In a robot for trials of a flipper implant, this piece surrounds the implant's stem where the animal's bone would be.

- Datum: centre of the stem, on the flat face of a metal arm; x along the flipper, y up, z forward, in mm.
- The stem is a titanium block, 20 along x and 8 along y. Its end stands 4 ahead of the arm.
- Two M4 screws pass from the arm into the stem at x = ±6. Each runs through a steel sleeve, 7 across and 4 long, which carries the clamp load.
- A bearing barrel of radius 11.5 lies ahead, its axis along x at y = 4, z = 22. Screw bosses on it rise to y = 14.5 at x = −10 and 11.
- Fresh water, with constant flapping.
- Two a year.

The steel sleeves carry the clamp, so this piece only has to locate the stem and fill the bone's place. That allows printed PLA, which would creep and loosen if the screws squeezed it. I print it solid, with the pocket up and no supports.

Its floor is 3.8 thick, 0.2 less than the sleeves' length, and has two holes of 7.3 for them. Level is not good enough: if a floor of 4 prints 0.1 too thick, the stem lands on it before it reaches the sleeves, and the screws squeeze the PLA after all. With 3.8, the sleeves still stand 0.1 proud of such a print. This leaves the piece up to 0.2 of play between arm and stem, which does no harm, since it carries no clamp load. The pocket is 20.3 × 8.3 and 5.7 deep. With 0.15 of play a side it holds the stem square while the screws are tightened, and a chamfer leads the stem in.

The block is 28 wide and 27 high. Above the stem it is cut away to three ribs of 3.2. The middle one reaches 3.2 further forward over the barrel, and passes between the screw bosses.

The model, in build123d:

```python
"""Stem socket. Stands in for the humerus: it takes the stem of the bearing housing. Steel sleeves in its floor carry the screws' clamp."""

from build123d import *

BOTH = (1, -1)
PANEL_GAP = 0.3
CHAMFER = 0.4
CARRIER_X = 146
ARM_FACE = 10
PITCH_X = 178
STEM_W = 20
STEM_T = 8
STEM_L = 18
STEM_SCREW_PITCH = 12
SOCKET_L = 9.5
SOCKET_W = 28
SOCKET_H = 27
SOCKET_Z = 5.5
SLEEVE_D = 7
SOCKET_RIB_T, SOCKET_RIB_Z, SOCKET_RIB_FOOT, SOCKET_RIB_NOSE = 3.2, 8, 4.8, 3.2
SLEEVE_L = PITCH_X - STEM_L - CARRIER_X - ARM_FACE
SLEEVE_PROUD = 0.2  # keeps the screws' clamp off the floor, even if it prints a little too thick
SOCKET_FLOOR = SLEEVE_L - SLEEVE_PROUD

with BuildPart() as socket:
    with BuildSketch():
        with Locations((0, SOCKET_Z)):
            RectangleRounded(SOCKET_W, SOCKET_H, 3)
        with GridLocations(STEM_SCREW_PITCH, 0, 2, 1):
            Circle((SLEEVE_D + PANEL_GAP) / 2, mode=Mode.SUBTRACT)
    extrude(amount=SOCKET_L)
    with BuildSketch(Plane.XY.offset(SOCKET_FLOOR)):
        Rectangle(STEM_W + PANEL_GAP, STEM_T + PANEL_GAP)
    extrude(amount=SOCKET_L, mode=Mode.SUBTRACT)
    chamfer(socket.faces().sort_by(Axis.Z)[-1].inner_wires()[0].edges(), CHAMFER)
    # Three ribs stand above the stem; the middle one reaches on over the barrel.
    top, bay = SOCKET_Z + SOCKET_H / 2, (SOCKET_W - 3 * SOCKET_RIB_T) / 2
    with Locations(*[(s * (bay + SOCKET_RIB_T) / 2, SOCKET_RIB_Z, SOCKET_RIB_FOOT) for s in BOTH]):
        Box(bay, SOCKET_H, SOCKET_L, align=(Align.CENTER, Align.MIN, Align.MIN), mode=Mode.SUBTRACT)
    with BuildSketch(Plane.YZ):
        Polygon((top - 3 * SOCKET_RIB_NOSE, SOCKET_L), (top, SOCKET_L), (top, SOCKET_L + SOCKET_RIB_NOSE), (top - SOCKET_RIB_NOSE, SOCKET_L + SOCKET_RIB_NOSE), align=None)
    extrude(amount=SOCKET_RIB_T / 2, both=True)

result = socket.part
```
